Design the floor plate of a delivery robot of 104 kg laden. Running gear hangs below, units stand on top, the body screws down on it. Places are (x,y) in mm from mid-plate, y rearward; a|b means both.
- Body: skirt 357.6 × 477.6 inside, corners R 18.8 in front and R 2.8 behind, may stray 2 each way; feet outside x ±157; M5 at (±166,−122|122|224).
- Castors, M12, 300 N: (±142,±182).
- Drive wheels: clear beyond x ±120 for y ±75.
- Pivot brackets: M6 (±96,−71|−49); 4 mm dowels (106,−75), (86,−45), (−86,−75), (−106,−45).
- Spring cups, 37 diameter, 170 N upward: (±96,34).
- M16 sockets: (±25,66).
- Charge contact carrier, 110 wide, fixed to the body, and sensor leads: clear x ±55 behind y 212.
- M4 units: (±60|±140,±94), (±71,206|228), (0|±45,−93|11), (±69,125|173), (±51,−199|−169), (±18,−197), (±68,26), (±125,174), (±55,26|78), (±26,36).
- M3: (±98,150), offset ±(10.7,19.85).
- Air, 28 m³/h, enters between the front castors.

Wet floors; 300 yearly.

Nearly everything here is a hole in one plane, so the part is a flat laser-cut blank without folds. I take 4 mm S355: an M4 thread then has 4/0.7 = 5.7 turns in the plate itself, and the units need no nuts. The M3 and M4 holes are tapped and the dowel holes reamed in a jig.

The outline is 353.6 × 473.6 mm, which leaves the body its 2 mm all round. The M5 holes are 9 mm for the same 2 mm of stray; heavy washers must span them.

Each castor stem stands 15 mm inside the edge of the body's foot, so its 300 N bends the plate over a short lever.

The M6 holes are 8.7 mm for clinch nuts, and the spring cups get 37.4 mm. Side notches 154 mm long clear the wheels, and a rear notch 118 mm wide passes the contact carrier, with its 2 mm of stray each way, and the sensor leads. Nine slots of 40 × 4 mm give 1,400 mm² for air, at most 5.5 m/s. Black powder coat keeps off floor water.

CAD program (build123d, mm):

```python
"""Chassis."""

from build123d import *

SKIN = 1.2
CHASSIS_T = 4
SIDES = (1, -1)
CLEAR = {3: 3.4, 4: 4.5, 5: 5.5, 6: 6.6, 12: 12.5}
CLINCH = {3: (4.2, 6.3, 1.5), 4: (5.4, 7.9, 2), 5: (6.4, 8.7, 2), 6: (8.7, 11, 4)}  # shank, body, height
WIDTH = 360
LENGTH = 480
SIDE, END = WIDTH / 2, LENGTH / 2
IN_X, IN_Y = SIDE - SKIN, END - SKIN
FRONT_R = 20
REAR_R = 4
LIDAR_Y = -184
BODY_SCREWS = [(s * 166, y) for s in SIDES for y in (-122, 122, 224)]
BODY_HOLE = 9
CHASSIS_GAP, CHASSIS_NOTCH = 2, (118, 210)  # notch: width and front edge
WHEEL_NOTCH = (120, 77)  # inner edge and half length
INLET_Y, INLET_SLOT, INLET_PITCH, INLETS = -134, (40, 4), 9, 9  # the fan draws its air in here, between the castors
GUARD_SCREW_X, GUARD_SCREW_Y = (60, 140), 94
BOX_SCREWS = [(s * 71, y) for s in SIDES for y in (206, 228)]
CASTOR_X = 142
CASTOR_Y = 182
CASTORS = [(s * CASTOR_X, e * CASTOR_Y) for e in (-1, 1) for s in SIDES]
MOTOR_SOCKETS = [(s * 25, 66) for s in SIDES]
MOTOR_SOCKET_D = 16
ARM_X = 96
ARM_L = 68
BRACKET_SCREWS = (-3, 19)
BRACKET_DOWELS, BRACKET_DOWEL = [(10, -7), (-10, 23)], (4, 8)  # they set the wheel's toe within 0.2 degrees
SPRING_ARM = 102
SPRINGS = [(s * ARM_X, SPRING_ARM - ARM_L) for s in SIDES]
CUP_D = 37
CUP_PLAY = 0.4
BATTERY_Y = -41
STRAP_XS = (45, -45)
STRAP_SCREW_Y = 52
DRIVER_Y = 149
DRIVER_SCREWS = [(s * 69, DRIVER_Y + e * 24) for s in SIDES for e in SIDES]
STAND_SCREWS = [(s * 51, LIDAR_Y + e * 15) for s in SIDES for e in SIDES]
CAMERA_BACK = -213
CAMERA_BRACKET_SCREWS = [(s * 18, CAMERA_BACK + 16) for s in SIDES]
PILLARS = [(s * x, y) for s in SIDES for x, y in ((68, 26), (125, 174))]
FLANGE_PITCH = 52
RELAYS, RESISTORS = [(s * 55, 52) for s in SIDES], [(s * 98, 150) for s in SIDES]  # motor relay and brake resistor, then the two for the precharge
BRAKE_RELAY_Y = 36
RESISTOR_HOLE = (10.7, 19.85)


def rounded(points, radii=0):
    """A polygon with one corner radius, or one for each corner."""
    radii = radii if isinstance(radii, list) else [radii] * len(points)
    if sum(a[0] * b[1] - a[1] * b[0] for a, b in zip(points, points[1:] + points[:1])) < 0:
        points, radii = points[::-1], radii[::-1]
    with BuildSketch() as outline:
        Polygon(*points, align=None)
        for point, radius in zip(points, radii):
            if radius:
                fillet(outline.vertices().sort_by_distance(point)[0], radius)
    return outline.sketch


GUARD_SCREWS = [(s * x, e * GUARD_SCREW_Y) for s in SIDES for x in GUARD_SCREW_X for e in SIDES]
STRAP_SCREWS = [(x, BATTERY_Y + e * STRAP_SCREW_Y) for x in STRAP_XS for e in SIDES]
CRADLE_SCREWS = [(0, BATTERY_Y + e * STRAP_SCREW_Y) for e in SIDES]
PIVOT_SCREWS = [(s * ARM_X, y - ARM_L) for s in SIDES for y in BRACKET_SCREWS]
PIVOT_DOWELS = [(s * ARM_X + x, y - ARM_L) for s in SIDES for x, y in BRACKET_DOWELS]
RELAY_SCREWS = [(x, y + e * FLANGE_PITCH / 2) for x, y in RELAYS for e in SIDES] + [(e * FLANGE_PITCH / 2, BRAKE_RELAY_Y) for e in SIDES]
CHASSIS_TAPS = GUARD_SCREWS + BOX_SCREWS + STRAP_SCREWS + CRADLE_SCREWS + DRIVER_SCREWS + STAND_SCREWS + CAMERA_BRACKET_SCREWS + PILLARS + RELAY_SCREWS
RESISTOR_SCREWS = [(x + e * RESISTOR_HOLE[0], y + e * RESISTOR_HOLE[1]) for x, y in RESISTORS for e in SIDES]

x, y, notch = IN_X - CHASSIS_GAP, IN_Y - CHASSIS_GAP, CHASSIS_NOTCH[0] / 2
inner, reach = WHEEL_NOTCH
half = [(x, -y), (x, -reach), (inner, -reach), (inner, reach), (x, reach), (x, y), (notch, y), (notch, CHASSIS_NOTCH[1])]
radii = [FRONT_R - SKIN, 2, 4, 4, 2, REAR_R, 1, 3]
with BuildPart() as chassis:
    with BuildSketch():
        add(rounded(half + [(-a, b) for a, b in half[::-1]], radii + radii[::-1]))
        with Locations((0, INLET_Y)), GridLocations(INLET_PITCH, 0, INLETS, 1):
            SlotOverall(*INLET_SLOT, rotation=90, mode=Mode.SUBTRACT)
        for spots, d in ((CASTORS, CLEAR[12]), (SPRINGS, CUP_D + CUP_PLAY), (MOTOR_SOCKETS, MOTOR_SOCKET_D + 0.2), (BODY_SCREWS, BODY_HOLE), (PIVOT_SCREWS, CLINCH[6][0]),
                         (PIVOT_DOWELS, BRACKET_DOWEL[0]), (CHASSIS_TAPS, 4), (RESISTOR_SCREWS, 3)):
            with Locations(*spots):
                Circle(d / 2, mode=Mode.SUBTRACT)
    extrude(amount=CHASSIS_T)

result = chassis.part
```
